- Holds a camera and a forward sonar at the front of an underwater vehicle, 20 vehicles a year.
- It ends an aluminium tube of 180 mm outside diameter and 3 mm wall. The tube's axis is the datum.
- Both sensors have a 58 mm body that passes backward through the plate, and a flange 70 mm across and 4 mm thick that rests on its front. Their centres lie 46 mm above and below the axis.
- A nose cover presses the flanges down. Its two M6 screws arrive 66 mm to each side of the axis, from the front.
- The sensors weigh 1.1 and 1.2 kg; crane snatch is 2.5 g.
- The tube is flooded, at up to 600 bar all round. There is no access behind the plate once the tube is in place.

Pressure acts on both sides, so the plate only carries 2.3 × 9.81 × 2.5 = 56 N of sensors and the pull of two screws. What sets the thickness is the thread: nobody can hold a nut behind it, so the M6 holes are tapped straight through. 8 mm gives eight turns in soft aluminium.

I cut a 180 mm disc from 5052 sheet by laser. It is flush with the tube's outside, which leaves a simple corner to weld all round, and the alloy welds well.

The two bores are 58.6 mm. The bodies slip through with 0.3 mm to spare on each side, and the flanges still bear on a ring 5.7 mm wide. That leaves 33 mm of metal between the bores and nearly 15 mm outside them, so the disc needs no rib. It is anodised after welding.

CAD program (CadQuery, mm):

```python
"""Sensor plate."""

import cadquery as cq

LENS_Z = 46
LENS_D = 58
FLOOR_T = 8
SENSOR_TUBE_D = 180
BEZEL_SCREW_Y = 66


def make_sensor_plate():
    return (
        cq.Workplane("XY")
        .circle(SENSOR_TUBE_D / 2)
        .extrude(FLOOR_T)
        .pushPoints([(0, LENS_Z), (0, -LENS_Z)])
        .circle(LENS_D / 2 + 0.3)
        .cutThruAll()
        .pushPoints([(s * BEZEL_SCREW_Y, 0) for s in (1, -1)])
        .circle(6 / 2)
        .cutThruAll()
    )


result = make_sensor_plate()
```
